When the robot overruns its turning range, this piece carries the blow from a fixed stop into the turning reducer. 400 a year.

Datum: the turning axis and the reducer's flat lower face. That face has four M16 threads on a 150 mm circle, at 45° to the dog's direction. The cables hang down through the middle from a 61 mm hole, and their support needs two M5 threads underneath, 64 and 77 mm from the axis in the dog's direction.

The stops lie 10 to 35 mm below the face and reach in to 103 mm radius. Everything must pass a hole of 137 mm radius. On each side the dog holds a soft aluminium slug, 25 mm across and 28 long, centred 118 mm out and 22.5 mm below the face. Its free end must lie 36 mm from the dog's middle plane. A slug passes on up to 90 kN and is then replaced.

Thick plate suits this: a ring with one nose, flame cut from 40 mm 42CrMo4, then drilled, tapped and bored.

The ring is 184 mm across with two flats 148 apart, so it turns 11 mm inside the stops' tips. Its 100 mm bore leaves room round the cables. The nose is 28 mm wide and reaches 133 mm. A 6 mm deep seat in each flank holds a slug, whose free end then lies 14 + 28 − 6 = 36 mm from the middle.

An 11 mm radius joins nose to ring. Where it ends, the lever to the slug is 18 mm: 90 kN × 18 / (40 × 28² / 6) = 310 MPa. Mild steel would yield there; this steel does not. The worst of the four M16 screws sees about 54 kN of shear if friction is ignored.

The part in OpenSCAD (millimetres):

```openscad
// Turn dog. Turns with the reducer's carrier, and bears a soft slug in each flank of its nose. Z counts downward from the reducer's lower face, and the nose points along +X

$fn = 96;
eps = 0.01;

CUP_FLOOR = 166;
CUP_SEAT = 222;
TURN_CARRIER_Z = [-46, 56];
STOP_T = 25;
DOG_T = 40;
DOG_RING = [100, 184];
DOG_FLATS = 148;
DOG_NOSE = 133;
DOG_WIDTH = 28;
DOG_SCREW_CIRCLE = 150;
DOG_SCREW_CLEARANCE = 17.5;
SLUG_D = 25;
SLUG_SEAT = 6;
SLUG_X = 118;
SLUG_Z = CUP_SEAT + TURN_CARRIER_Z[0] - CUP_FLOOR + STOP_T / 2;
SHEET_T = 3;
SUPPORT_OFFSET = 9;
SUPPORT_SCREW_D = 5;
SUPPORT_SCREW_PITCH = 0.8;
SUPPORT_SCREW_LENGTH = 10;
SUPPORT_SCREW_SPOTS = [SUPPORT_OFFSET + 16, SUPPORT_OFFSET + 29];
DOG_SUPPORT_X = 102;

thread_depth = ceil(SUPPORT_SCREW_LENGTH - SHEET_T + 1.5 * SUPPORT_SCREW_PITCH);

// A hole downward from z = 0
module hole(diameter, depth) {
    translate([0, 0, -depth])
        cylinder(d = diameter, h = depth + eps);
}

// Threads below a joint face: blind with the tap drill's run-out
module tapped(d, pitch, depth) {
    hole(d, depth);
    hole(d - pitch, depth + 2 * pitch);
}

module dog_plan() {
    // Fillets where the nose meets the ring
    offset(r = -11) offset(delta = 11)
        union() {
            intersection() {
                circle(d = DOG_RING[1], $fn = 192);
                square([2 * DOG_NOSE, DOG_FLATS], center = true);
            }
            translate([0, -DOG_WIDTH / 2])
                square([DOG_NOSE, DOG_WIDTH]);
        }
}

difference() {
    linear_extrude(DOG_T)
        dog_plan();

    translate([0, 0, -eps])
        cylinder(d = DOG_RING[0], h = DOG_T + 2 * eps, $fn = 192);

    // Clearance holes for the dog's screws
    for (angle = [45 : 90 : 315])
        rotate([0, 0, angle])
            translate([DOG_SCREW_CIRCLE / 2, 0, -eps])
                cylinder(d = DOG_SCREW_CLEARANCE, h = DOG_T + 2 * eps);

    // Threads for the support
    for (spot = SUPPORT_SCREW_SPOTS)
        translate([DOG_SUPPORT_X - spot, 0, DOG_T])
            tapped(SUPPORT_SCREW_D, SUPPORT_SCREW_PITCH, thread_depth);

    // Slug seats in the flanks of the nose
    for (side = [1, -1])
        translate([SLUG_X, side * DOG_WIDTH / 2, SLUG_Z])
            rotate([-90 * side, 0, 0])
                hole(SLUG_D, SLUG_SEAT);
}
```
